Housing for a drone battery that snaps into the aircraft and into a charger by hand, one way round only. Datum: centre of the seat's floor, z up, mm.

- Seat: radius 24.65 at its floor, widening upward by 1.2° in the aircraft and 1° in the charger. Two catches on the x axis, 8 wide, tips at radius 22.7, undersides at z 2.3. A key pin, 2 across and 1.2 high, at (0, −21.2).
- Contacts rise through the floor around x 17.6, spread over y ±8, and push up with up to 8 N.
- Contents: cell 32 x 32 x 9.5, whose last 2.5 toward +x is only a 0.6 thick seal, 5.5 above the cell's underside; and a 0.8 thick board from x 13.7 to 20.5, which reaches under that seal.
- A cap with its inner face on a sphere of radius 82.8, peaking at z 14.8, is cemented on top. Its ribs back the board against the contacts' push. Its nail tab, to pull by, reaches radius 29.3 midway between −x and −y.
- It goes in tilted by about 8° and comes out at roughly 11 N.
- Number needed: 50,000 a year.

Tilting in and snapping home ask for one stiff side and one springy side, in a plastic that cements well: ABS, moulded with 1.1 mm walls.

The contacts push near +x, so a rigid toe goes there. It reaches 23.4 mm, 0.7 under its catch, and with the contacts at 17.6 it carries almost nine tenths of the 8 N. At −x a bead reaches 23.1 mm, 0.4 past the catch. It sits on a tongue freed by two slits and a gap in the floor. It is 8.3 mm long and thins from 1.2 mm at the floor to 1.0 mm at its root; with the mean of 1.1 mm, the strain is about 1.5 × 1.1 × 0.4 / 8.3² = 1 %, which ABS stands again and again. The bead's upper face slopes at 40°, so a pull releases it.

The foot is 24 mm in radius and the wall widens upward by 3.5°, which gives room to tilt. Flats on both sides carry toe and bead. A 6 x 17.2 mm window bares the board's pads, and a hole matches the key pin.

The model, in FreeCAD:

```python
"""Battery tub. Heights are the aircraft's: the seat's floor, the brief's z 0, lies at WELL_Z = 17. The dome is the outer face of the battery's cap."""

import FreeCAD as App
import Part
from FreeCAD import Vector
from math import radians, sqrt, tan

SIDES = (-1, 1)
DRAFT = 0.6
BODY_H = 33
DOME_R = 84
SKIN = 1.2
WELL_Z = 17
TUB_R = 24  # at its foot
TUB_DRAFT = 3.5
TUB_FLAT = 22.4
TUB_T = 1.1
TUB_FLAT_WALL = 1.2
TUB_FLOOR = WELL_Z + TUB_T
TOE_TIP = 23.4  # the rigid toe, by the contacts
BEAD_TIP = 23.1  # the sprung bead, by the nail tab
BEAD_SLOPE = 40
LUG_TIP = 22.7
LUG_W = 8
LUG_Z = 2.3
SLIT_W = 1.1
SLIT_TOP = 27.3
KEY_AT = (0, -21.2)
KEY_D = 2
PAD_WINDOW = (14.2, 20.2, 17.2)  # from, to, width


def slope(angle):
    return tan(radians(angle))


def dome(depth=0.0):
    """All that lies under the dome, less depth."""
    return Part.makeSphere(DOME_R - depth, Vector(0, 0, BODY_H - DOME_R))


def rib(x0, x1, y0, y1, start, end, draft):
    """A rib, block or slot along Z that narrows from start up to end."""
    height = end - start
    x, y = abs(x1 - x0) / 2, abs(y1 - y0) / 2
    inset = height * slope(draft)
    # A wedge narrows along Y, so it is stood up
    block = Part.makeWedge(-x, 0, -y, inset - y, inset - x, x, height, y, y - inset, x - inset)
    block.rotate(Vector(0, 0, 0), Vector(1, 0, 0), 90)
    block.translate(Vector((x0 + x1) / 2, (y0 + y1) / 2, start))
    return block


def tub_radius(z):
    return TUB_R + (z - WELL_Z) * slope(TUB_DRAFT)


def tub_room(inset, floor):
    """The inside of the battery's tub: round, with two flats."""
    sections = []
    for z in (floor, BODY_H):
        r = tub_radius(z) - inset
        x = TUB_FLAT - inset * TUB_FLAT_WALL / TUB_T + (z - floor) * slope(DRAFT)
        y = sqrt(r**2 - x**2)
        a, b, c, d = Vector(x, y, z), Vector(-x, y, z), Vector(-x, -y, z), Vector(x, -y, z)
        sections.append(Part.Wire([
            Part.Arc(a, Vector(0, r, z), b).toShape(),
            Part.LineSegment(b, c).toShape(),
            Part.Arc(c, Vector(0, -r, z), d).toShape(),
            Part.LineSegment(d, a).toShape(),
        ]))
    return Part.makeLoft(sections, True, True)


def tongue_slits():
    """They free a tongue in the flat on -X, on both sides and from the floor, and end round."""
    inner, half = TUB_FLAT - TUB_FLAT_WALL, LUG_W / 2
    slits = rib(SLIT_W - inner, -inner, -half - SLIT_W, half + SLIT_W, WELL_Z - 1, TUB_FLOOR, 0)
    for side in SIDES:
        slit = rib(SLIT_W - inner, -TUB_FLAT - 1, side * half, side * (half + SLIT_W + 0.2), WELL_Z - 1, SLIT_TOP, DRAFT)
        top = [e for e in slit.Edges if e.CenterOfMass.z > SLIT_TOP - 0.01 and e.BoundBox.XLength > 1]
        slits = slits.fuse(slit.makeFillet(0.45, top))
    return slits.removeSplitter()


def bead_crest(tip):
    """Height of the crest of a bead whose sloping top just touches the seat's catch."""
    return WELL_Z + LUG_Z - (tip - LUG_TIP) * slope(BEAD_SLOPE)


def make_battery_tub():
    tub = Part.makeCone(TUB_R, tub_radius(BODY_H), BODY_H - WELL_Z, Vector(0, 0, WELL_Z))
    tub = tub.makeChamfer(0.6, [e for e in tub.Edges if e.CenterOfMass.z < WELL_Z + 0.01])
    tub = tub.common(rib(-TUB_FLAT, TUB_FLAT, -2 * TUB_R, 2 * TUB_R, WELL_Z, BODY_H, DRAFT))
    # The toe goes under its catch first, and takes nine tenths of the contacts' 8 N. The bead then snaps down:
    # its tongue, 8.3 long, gives 0.4 to 0.5 at a strain of 0.9 to 1.2 %, and lets go at about 11 N on the nail tab.
    for side, tip in ((1, TOE_TIP), (-1, BEAD_TIP)):
        crest, root = bead_crest(tip), TUB_FLAT - 0.3
        outline = [(root, WELL_Z), (TUB_FLAT + 0.05, WELL_Z), (tip, crest - 0.35), (tip, crest), (root, crest + (tip - root) * slope(BEAD_SLOPE))]
        points = [Vector(side * x, -LUG_W / 2, z) for x, z in outline]
        lug = Part.Face(Part.makePolygon(points + points[:1])).extrude(Vector(0, LUG_W, 0))
        tub = tub.fuse(lug)
    tub = tub.removeSplitter().common(dome(SKIN))
    tub = tub.cut(tub_room(TUB_T, TUB_FLOOR))
    tub = tub.cut(rib(PAD_WINDOW[0], PAD_WINDOW[1], -PAD_WINDOW[2] / 2, PAD_WINDOW[2] / 2, WELL_Z - 1, WELL_Z + 2, 0))
    tub = tub.cut(tongue_slits())
    tub = tub.cut(Part.makeCylinder(KEY_D / 2 + 0.5, 4, Vector(*KEY_AT, WELL_Z - 2)))
    return tub.removeSplitter()


result = make_battery_tub()
Part.show(result)
```
